Each wheel of a small test rover is driven by a gearmotor whose shaft may sit 0.2 mm off the wheel's axis. Please design the loose piece between them, so that the gearhead feels torque and no side load.

Take z along the axis, with z = 0 at the fixed face behind the coupling.
- Driver on the shaft: a steel block, 16 mm along x and 9.88 along y, corner radius 1.7, from z 0.3 to 7.3.
- Driven pocket in the wheel: steel, 22 mm along x and 17.6 along y, corner radius 2.1, open at z 0.5, floor at z 7.5.

Torque is 3 N m at most, both ways, at 14 rpm. The space is greased and closed against sand. We need eight a year.

An offset in any direction splits into x and y, so the piece slides along x on the driver and along y in the pocket. That makes it a rectangular frame, 21.88 x 17 mm outside with a 16.6 x 10 window. Both guiding pairs have 0.12 mm of play, and both sliding directions have 0.3 each way, more than the 0.2 asked.

It is 7 mm long in 7.5 mm of room, so it cannot jam endways. The flat half of each driving face is 6.3 mm long. At 3 N m the couple is 3,000 / 8.4 = 357 N. The pocket's mouth and the chamfer leave at least 6.2 mm of the piece's length in contact, so bedded faces bear a mean of 9 MPa and a peak of 18. Greased phosphor bronze runs well on steel at that pressure and slow speed. New faces meet only near the ends of their flats, because of the play, and press harder there until they wear in.

The gearhead is not quite free of side load, because the slides rub. With a friction coefficient of 0.1, each pair puts 2 x 0.1 x 357 = 71 N on the shaft at 3 N m, and the two, at right angles, 101 N. The gearhead must be one whose shaft is allowed that load at the coupling.

It is milled from bar. The outer corners, radius 2.2, clear the pocket's 2.1, and the window's 1.6 clears the driver's 1.7. One end has 0.3 chamfers.

The model, in FreeCAD:

```python
"""Drive slider. An Oldham coupling: it slides along x on the driver (the dog) and along y in the wheel's pocket, so an offset loads the gearhead only by the slides' friction.
Its faces, once bedded in, bear up to 18 MPa at 3 N m. Its plain end is z = 0 here; in place that end floats between z 0 and 0.5 of the brief, and the chamfered end faces the pocket's floor."""

import FreeCAD as App
import Part
from FreeCAD import Vector

LEAD = 0.3  # chamfer of the end that enters the pocket
DOG = (16, 10)
SLIDER = (22, 17)
COUPLING_T = 7
SLIDER_FLOAT = 0.3
SLIDER_PLAY = 0.12


def rounded_block(length, width, height, radius):
    """A block centred on the z axis, from z = 0 up, with rounded upright edges."""
    block = Part.makeBox(length, width, height, Vector(-length / 2, -width / 2, 0))
    upright = [e for e in block.Edges if abs(e.CenterOfMass.z - height / 2) < 0.01]
    return block.makeFillet(radius, upright)


slider = rounded_block(SLIDER[0] - SLIDER_PLAY, SLIDER[1], COUPLING_T, 2.2)
slider = slider.cut(rounded_block(DOG[0] + 2 * SLIDER_FLOAT, DOG[1], COUPLING_T, 1.6))
slider = slider.makeChamfer(LEAD, [e for e in slider.Edges if e.CenterOfMass.z > COUPLING_T - 0.01])

result = slider
Part.show(result)
```
